- The second, lighter spar in each of a drone's four wing halves. It fixes the wing's angle to the airflow; the main spar's bolts carry the twist.
- It slides into a tube in the pod, reamed to 13.0 mm, with 95 mm of useful depth. It can be pulled out with the wing.
- It lies parallel to the main spar's root, 115 mm behind it in the front wings and 123 mm in the rear ones.
- Measured from the spar's inner end, ribs 3 mm thick begin at 108, 182, 387 and 557 mm in the front wing, and at 108, 174, 324 and 584 mm in the rear. Their holes are 12.9 mm. In the rear wing a fan bracket bored 13.0 mm is also bonded to it, from 409 to 439 mm.
- The wing's angle should repeat within a quarter of a degree.
- 20 a year, preferably one part for all positions.

Two rows of ribs have to be served by one length. The farthest rib ends 587 mm from the inner end, so I saw the tube to 595 mm. That passes it by 8 mm in the rear wing and by 35 mm in the front.

The section is 12.7 × 1.2 mm stock tube in 6061-T6. It fits the ribs with 0.2 mm for glue and the reamed seat with 0.3 mm of play. Over the shorter spacing of 115 mm, that play is 0.15° of wing angle. The main spar's own 0.375 mm in its socket could add 0.19°, so the quarter degree is to be tested.

There are no holes, bends or end fittings. The bond to the ribs holds it in the wing, and the open seat lets it slide out of the pod. With square ends and no hand, the same piece goes left or right, front or rear.

The part in OpenSCAD (millimetres):

```openscad
// Drag spar.

$fn = 96;

// [diameter, wall]
drag_spar = [12.7, 1.2];
drag_spar_l = 595;

module ring(size) {
    difference() {
        circle(d = size[0]);
        circle(r = size[0] / 2 - size[1]);
    }
}

// Sawn tube along x.
module tube(size, start, end) {
    translate([start, 0, 0])
        rotate([90, 0, 90])
            linear_extrude(end - start)
                ring(size);
}

// The second spar of each wing; its root end sets the incidence.
module make_drag_spar() {
    tube(drag_spar, 0, drag_spar_l);
}

make_drag_spar();
```
